- Stiffens the front of an aircraft's top hatch. The hatch hooks under the fuselage nose by a flat tongue, and air suction lifts it there with up to 30 N.
- Datum: the underside of the hatch's 3 mm plywood ring, on the centre line; x aft from the front of the side seam, z up.
- The tongue is part of the ring and reaches to about x = -55.
- The ring has a slot 24.15 x 3.15, lengthwise, centred at x = -8.
- The inside of the hatch shell stands at z = 35 at x = -16, and at z = 55 at x = 24.
- Ahead of the hatch, the underside of the fixed nose shell stands at z = 10 at x = -48, z = 23 at x = -32 and z = 32.6 at its rear edge, x = -19.3. The part must slide in below it.
- One for each aircraft, 150 a year.

Alone, the 3 mm tongue would bend like a diving board where it leaves the ring. An upright web turns that bending into a pull on the shell above, so I stand a 3 mm birch plywood gusset on the centre line. It is a flat outline, and the laser cuts it with its curve and tab in one pass.

The lower edge lies on the ring from x = -48 to 24, so it supports nearly the whole tongue. A 24 mm tab drops through the slot and places it for bonding. The upper edge follows the inside of the hatch shell from x = -16 to 24, which gives about 45 mm of glue line.

Between toe and shell the front edge is a straight slope. At x = -32 it is at z = 19, about 4 below the nose shell. It comes nearest at the shell's rear edge, x = -19.3, where it is at z = 31.3, only 1.3 below. Further aft the hatch has more room there, but its rear comes down last, onto its pins, and with the rear raised it has less: turned up by 10 degrees about the datum, the keel would run 1.2 into the shell. So the tongue is pushed fully home only as the rear comes down, and then the hatch can slide in without catching.

The model, in OpenSCAD:

```openscad
// Hatch keel. Carries the tongue's load up into the hatch's crown; x and y of the sketch are x and z of the hatch.

$fn = 96;

PLY = 3;
POD_WALL = 1.2;
POD_ROWS = [  // x, crown
    [0, 283],
    [10, 314],
    [35, 344],
    [80, 380],
    [150, 410],
    [250, 432],
];
HATCH_X = 82;  // front corner of the side seam, and its slope
HATCH_Z = 334;
HATCH_RISE = 4;
KEEL_ENDS = [-48, -16, 24];
KEEL_TAB_X = -8;
FRAME_GAP = 0.2;
TAB = 24;
SPLINE_STEPS = 24;

toe = KEEL_ENDS[0];
front = KEEL_ENDS[1];
rear = KEEL_ENDS[2];

// The crown's height at x, on a curve that passes through the given rows and never overshoots them.
function at(i) = sqrt(POD_ROWS[i][0]);
function rate(i) = (POD_ROWS[i + 1][1] - POD_ROWS[i][1]) / (at(i + 1) - at(i));
function slope(i) = 2 * rate(i - 1) * rate(i) / (rate(i - 1) + rate(i));
function pod_crown(x) =
    let (k = len([for (row = POD_ROWS) if (row[0] <= x) 1]) - 1,
         h = at(k + 1) - at(k),
         t = (sqrt(x) - at(k)) / h)
    hermite(POD_ROWS[k][1], POD_ROWS[k + 1][1], h * slope(k), h * slope(k + 1), t);

function hermite(p, q, u, v, t) =
    (1 + 2 * t) * pow(1 - t, 2) * p + t * pow(1 - t, 2) * u
    + t * t * (3 - 2 * t) * q + t * t * (t - 1) * v;

function pod_normal(x) =
    let (n = [pod_crown(x - 0.05) - pod_crown(x + 0.05), 0.1])
    n / norm(n);

// The inside of the pod's crown at x, in the hatch's frame.
function inside(x) =
    let (p = [x, pod_crown(x)] - pod_normal(x) * (POD_WALL + FRAME_GAP) - [HATCH_X, HATCH_Z])
    [p[0] * cos(HATCH_RISE) + p[1] * sin(HATCH_RISE),
     p[1] * cos(HATCH_RISE) - p[0] * sin(HATCH_RISE)];

// Where the inside of the crown reaches the hatch's x.
function solve(x, low, high, steps = 32) =
    let (middle = (low + high) / 2)
    steps == 0 ? low
    : inside(middle)[0] < x ? solve(x, middle, high, steps - 1)
    : solve(x, low, middle, steps - 1);

// A smooth cubic curve through five evenly timed points.
function spline(p) =
    let (first = (-11 * p[0] + 18 * p[1] - 9 * p[2] + 2 * p[3]) / 6,
         last = (11 * p[4] - 18 * p[3] + 9 * p[2] - 2 * p[1]) / 6,
         a = 3 * (p[2] - p[0]) - first,
         b = 3 * (p[3] - p[1]),
         c = 3 * (p[4] - p[2]) - last,
         middle = (b - (a + c) / 4) / 3.5,
         m = [first, (a - middle) / 4, middle, (c - middle) / 4, last])
    [for (i = [0:3], j = [0:SPLINE_STEPS - 1])
        hermite(p[i], p[i + 1], m[i], m[i + 1], j / SPLINE_STEPS),
     p[4]];

crown = [for (k = [0:4]) inside(solve(front + (rear - front) * k / 4, 30, 150))];

linear_extrude(PLY)
    union() {
        polygon(concat(spline(crown), [[rear, PLY], [toe, PLY]]));
        translate([KEEL_TAB_X, PLY])
            square([TAB, 2 * PLY], center = true);
    }
```
